A weld gun's rocker hangs on a fixed steel pin by two aluminium plates. A sleeve in each plate is its bearing, and must keep metal from touching metal there, so that stray weld current can't cross the contact.

- Plate: 19 mm thick, bore 36 mm.
- Pin: 29.96 mm in diameter, hard and ground.
- A flat disc runs against each face of the plate, so nothing may stand out.
- Load: 5 kN on each sleeve during a squeeze. The rocker swings by less than 1°.
- Cooling water may drip on it; grease can't be relied on.
- Needed: 600 a year.

Insulation rules out a bronze bush. Phenolic laminate insulates, bears the load and runs dry: 5 kN on 30 × 18 mm is about 9 MPa, with hardly any movement.

The sleeve is turned from laminate tube, 19 mm long like the plate. Outside it measures 36.06 mm, so it presses into the 36 mm bore and needs no other hold. The wall is nearly 3 mm.

Water makes laminate swell, and a sleeve that seized on the pin would stop the rocker. The bore is therefore turned to 30.15 mm. Pressing closes it by about 0.05 mm, which leaves some 0.14 mm of play on the pin. Leads of 0.5 mm on all four edges help it into the plate and onto the pin.

CAD program (CadQuery, mm):

```python
"""Pivot sleeve."""

import cadquery as cq

PLATE_T = 19
PIN_D = 30
BUSH_D = 36
BUSH_PRESS = 0.06
BUSH_CLOSES = 0.05  # a bush is bored larger by what it closes when it is pressed in
PIVOT_PLAY = 0.1  # the laminate sleeves have this much more, since they swell


def ring_section(bore, outside, z0, z1, lead=0):
    """The half section of a ring, with a lead-in on all four edges."""
    a, b = bore / 2, outside / 2
    if not lead:
        return [(a, z0), (b, z0), (b, z1), (a, z1)]
    return [(a, z0 + lead), (a + lead, z0), (b - lead, z0), (b, z0 + lead), (b, z1 - lead), (b - lead, z1), (a + lead, z1), (a, z1 - lead)]


def bush(bore, outside, length, lead=0.5):
    return (
        cq.Workplane("XZ")
        .polyline(ring_section(bore, outside, 0, length, lead))
        .close()
        .revolve(360, (0, 0, 0), (0, 1, 0))
    )


shaft = PIN_D + PIVOT_PLAY
seat = BUSH_D
length = PLATE_T
lead = 0.5

result = bush(shaft + BUSH_CLOSES, seat + BUSH_PRESS, length, lead)
```
